Under a wafer pod's dock, this body carries a nozzle tip that the pod pushes down 2 mm, of 3 mm possible, and that must tilt about 0.7° to its port. At rest it stops against the dock plate's underside; from there it reaches 9 mm up through a 25 mm hole and takes the tip's M10 × 1 shank, 20 mm long, with an 11 × 1.5 mm O-ring, while three ground 4 mm shoulder screws, evenly spaced 18 mm off the axis, guide it, their 7 mm heads 40 mm down holding springs 5.5 mm across and 35 mm long, to be compressed 12 mm at rest. A G1/4 hose elbow leaves sideways, a G1/4 relief valve hangs below, the nitrogen (25 standard l/min, up to 2 kPa) must stay clean, so grease is forbidden, and 80 are needed a year.

Without grease, the body has to slide dry on steel screws and still hold gas threads. PEEK does both, and 80 a year are milled from solid.

- **Height, 37 mm below the plate:** the screws' heads, 40 mm down, then end the travel after 3 mm.
- **Guides:** 4.2 mm bores, 17 mm long, on 4 mm screws allow a tilt of atan(0.2/17) = 0.7°.
- **Springs:** pockets 6 mm wide and 20 deep, plus the 3 mm of travel, hold each spring at 23 mm, which is 12 less than its free length.
- **Shape:** a triangle with cut corners puts material round the three guides, at least 3 mm outside each pocket. One of its flats, 15 mm from the axis, seats the elbow between two guides.
- **Gas way:** a 9 mm bore runs straight through from tip to relief valve, and an 8 mm bore joins it from the elbow.
- **Stem:** 24 mm wide, it has 0.5 mm all round. The O-ring's recess is 1.15 mm deep, which squeezes the cord by 23%.

The model, in build123d:

```python
"""Nozzle body. Three-cornered pedestal and stem; the origin is on the face that stops against the plate."""

import math
from build123d import *

NOZZLE_D = 24
STEM_H = 9
TIP_THREAD = 10
TIP_TAP_L = 21.5
ORING_CORD, ORING_DEPTH, TIP_ORING, PROBE_ORING = 1.5, 1.15, 11, 17
TIP_RECESS_D, PROBE_RECESS_D = (bore + 2 * ORING_CORD + 0.5 for bore in (TIP_ORING, PROBE_ORING))
PEDESTAL_T, PEDESTAL_FLAT, PEDESTAL_TIP, GUIDE_R, SPRING_POCKET, SPRING_POCKET_D = 37, 15, 24, 18, 20, 6
GUIDE_BORE = 4.2  # lets a nozzle tilt 0.7 degrees to its port
GUIDES = [(GUIDE_R * math.cos(math.radians(a)), GUIDE_R * math.sin(math.radians(a))) for a in (90, 210, 330)]
ELBOW_PORT = (0, -PEDESTAL_FLAT, -18)
ELBOW_BORE = 8
ELBOW_D, ELBOW_PITCH, ELBOW_TAP_L, ELBOW_WELL = 13.16, 1.337, 7.6, 9.7  # G1/4
PITCH = {3: 0.5, 4: 0.7, 5: 0.8, 6: 1, 16: 2}
FINE_PITCH = 1  # of the nozzle tip's thread
BACK = (0, 1, 0)
UP = (0, 0, 1)
DOWN = (0, 0, -1)
CUT, ON_BASE = Mode.SUBTRACT, (Align.CENTER, Align.CENTER, Align.MIN)


def rod(d, length, start=(0, 0, 0), way=UP, mode=Mode.ADD):
    with Locations(Plane(start, z_dir=way)):
        Cylinder(d / 2, length, align=ON_BASE, mode=mode)


def drill(d, depth, starts, way=UP):
    with Locations(*[Plane(Vector(start), z_dir=way) for start in starts]):
        Cylinder(d / 2, depth, align=ON_BASE, mode=CUT)


def tap_drill(d, pitch=None):
    return round(d - (pitch or PITCH[d]), 1)


with BuildPart() as body:
    with BuildSketch():
        RegularPolygon(PEDESTAL_FLAT, 3, major_radius=False, rotation=90)
        RegularPolygon(PEDESTAL_TIP, 3, major_radius=False, rotation=270, mode=Mode.INTERSECT)
    extrude(amount=-PEDESTAL_T)
    rod(NOZZLE_D, STEM_H)
    for d, depth in ((TIP_RECESS_D, ORING_DEPTH), (TIP_THREAD, TIP_TAP_L), (tap_drill(TIP_THREAD, FINE_PITCH), STEM_H + PEDESTAL_T)):
        drill(d, depth, [(0, 0, STEM_H)], DOWN)
    for d, depth in ((ELBOW_D, ELBOW_TAP_L), (tap_drill(ELBOW_D, ELBOW_PITCH), ELBOW_WELL)):  # ports of the elbow and the relief valve
        drill(d, depth, [ELBOW_PORT], BACK)
        drill(d, depth, [(0, 0, -PEDESTAL_T)])
    drill(ELBOW_BORE, PEDESTAL_FLAT, [ELBOW_PORT], BACK)
    drill(GUIDE_BORE, PEDESTAL_T, GUIDES, DOWN)
    drill(SPRING_POCKET_D, SPRING_POCKET, [(x, y, -PEDESTAL_T) for x, y in GUIDES])

result = body.part
```
